Please design the piece that holds a robot spindle's upper nut above its cast forearm. The forearm is an open tray that twists too easily, so this piece should also stiffen it.

Spindle axis is (0, 0), x toward the nose. The nut's bearing has a 56 mm spigot and a 72 mm flange, which lies on top with six M4 screws on a 64 mm circle, first on x. The tray offers ten posts with M4 threads, tops level, at (−167, ±54), (−127, ±52), (−87, ±50), (−29, ±48) and (36, ±30), and 4 mm dowels at (0, ±47). A board bracket goes on top with M4 screws at (−168, ±36) and (−90, ±36).

A cover surrounds it: radius 52 at the nose, 61 to each side at x −175, with bulges of radius 17.5 at (−52, ±60). Motors stand behind x −195. The spindle pushes or pulls with up to 400 N. Quantity: 3,000 a year.

A flat plate across all ten posts does both jobs: it holds the nut and turns the front of the open tray into a box, closed at ten points, which resists twist better. Behind the plate, where the motors stand, the tray stays open and is no stiffer than before. The outline follows the cover about half a millimetre inside it, with two bites round the bulges, and ends at x −175, 20 mm clear of the motors.

I choose 6061, 7.94 mm thick. That gives the 56 mm spigot a seat of useful length, and gives the M4 screws of nut and bracket nearly two diameters of thread straight in the plate.

The outline is laser cut. The bore decides whether this nut lines up with whatever guides the spindle below, so bore, dowel holes and threads are machined in one set-up. The dowel holes have 0.03 mm play to let the plate drop on. The post screws have 4.5 mm clearance holes, so the dowels alone set the position. No bends or pockets are needed.

The part in build123d (millimetres):

```python
"""Nut plate. The spindle axis stands at x = 375, y = 0; the underside, which lies on the posts, is z = 0."""

import math
from build123d import *

ARM2 = 375
CENTRE = [(0, 0)]
NOSE = [(ARM2, 0)]
CLEAR = {3: 3.4, 4: 4.5, 5: 5.5, 8: 9}
LEAD_IN = 0.5
FIT = 0.03  # play of the dowel holes; the nut's spigot is also this much under its bore


def polar(radius, angle, centre=(0, 0)):
    return centre[0] + radius * math.cos(math.radians(angle)), centre[1] + radius * math.sin(math.radians(angle))


def circle_of(count, diameter, start=0, centre=(0, 0)):
    return [polar(diameter / 2, start + 360 * k / count, centre) for k in range(count)]


def both_sides(*spots):
    return [(x, side * y) for x, y in spots for side in (1, -1)]


TAIL_X, TAIL_R, NOSE_R, COVER_WALL = -4, 80, 61, 2.5
WALL_INSET = 6
SCALLOP_R = 15
SCALLOP_DEPTH = 12.5
SIDE_ANGLE = math.degrees(math.acos((TAIL_R - NOSE_R) / (ARM2 - TAIL_X)))


def plan_point(x, inset, angle=SIDE_ANGLE):
    """The point of the forearm's outline that lies out from x on its centre line."""
    return polar(TAIL_R + (NOSE_R - TAIL_R) * (x - TAIL_X) / (ARM2 - TAIL_X) - inset, angle, (x, 0))


POST_INSET = 13.5
TRUSS_X = (102, 205)
COVER_STATIONS = [(320, SIDE_ANGLE), (TAIL_X, 108)]
SCALLOPS = both_sides(*(plan_point(x, WALL_INSET + SCALLOP_DEPTH - SCALLOP_R, angle) for x, angle in COVER_STATIONS))
BRACKET_SCREWS = both_sides((207, 36), (285, 36))
NUT_PLATE_SCREWS = both_sides(*(plan_point(x, POST_INSET + 2) for x in (TRUSS_X[1], 245, 285)), (346, 48), polar(47, 40, NOSE[0]))
NUT_PLATE_DOWELS = both_sides((ARM2, 47))
DOWEL_D = 4
NUT_RING_D = 56
NUT_PCD = 64
NUT_PLATE_T, NUT_PLATE_INSET, NUT_PLATE_REAR = 7.94, 9.5, 200
NUT_SCREWS = circle_of(6, NUT_PCD, 0, NOSE[0])


def turned(profile, at=CENTRE, mode=Mode.ADD):
    """A profile of (radius, z) revolved about upright axes."""
    body = Solid.revolve(Face(Wire.make_polygon([(r, 0, z) for r, z in profile])), 360, Axis.Z)
    with Locations(*at):
        add(body, mode=mode)


def rounds(d, z0, z1, at=CENTRE, mode=Mode.ADD):
    with Locations(*[(x, y, (z0 + z1) / 2) for x, y in at]):
        Cylinder(d / 2, abs(z1 - z0), mode=mode)


def holes(d, z0, z1, at=CENTRE):
    rounds(d, z0, z1, at, Mode.SUBTRACT)


def register(d, mouth, floor, at=CENTRE):
    """A bored seat with its lead-in."""
    way = math.copysign(LEAD_IN, floor - mouth)
    turned([(0, mouth), (d / 2 + LEAD_IN, mouth), (d / 2, mouth + way), (d / 2, floor), (0, floor)], at, Mode.SUBTRACT)


def oval(x0, r0, x1, r1, z):
    """Two circles on the x axis and their tangents."""
    angle = math.degrees(math.acos((r0 - r1) / (x1 - x0)))
    a, b, c, d = [(*polar(r, side * angle, (x, 0)), z) for x, r, side in ((x0, r0, -1), (x1, r1, -1), (x1, r1, 1), (x0, r0, 1))]
    nose, tail = Edge.make_three_point_arc(b, (x1 + r1, 0, z), c), Edge.make_three_point_arc(d, (x0 - r0, 0, z), a)
    return Face(Wire([Edge.make_line(a, b), nose, Edge.make_line(c, d), tail]))


def forearm_plan(inset, z):
    return oval(TAIL_X, TAIL_R - inset, ARM2, NOSE_R - inset, z)


def nut_plate_outline():
    with BuildSketch() as outline:
        add(forearm_plan(NUT_PLATE_INSET, 0))
        split(bisect_by=Plane.YZ.offset(NUT_PLATE_REAR))
        with Locations(*SCALLOPS[:2]):
            Circle(SCALLOP_R + COVER_WALL + 1.5, mode=Mode.SUBTRACT)
        fillet(outline.vertices().filter_by_position(Axis.X, 0, ARM2), 3)
    return outline.sketch


with BuildPart() as plate:
    extrude(nut_plate_outline(), amount=NUT_PLATE_T, dir=(0, 0, 1))
    register(NUT_RING_D, NUT_PLATE_T, 0, NOSE)
    holes(4, 0, NUT_PLATE_T, NUT_SCREWS + BRACKET_SCREWS)
    holes(DOWEL_D + FIT, 0, NUT_PLATE_T, NUT_PLATE_DOWELS)
    holes(CLEAR[4], 0, NUT_PLATE_T, NUT_PLATE_SCREWS)

result = plate.part
```
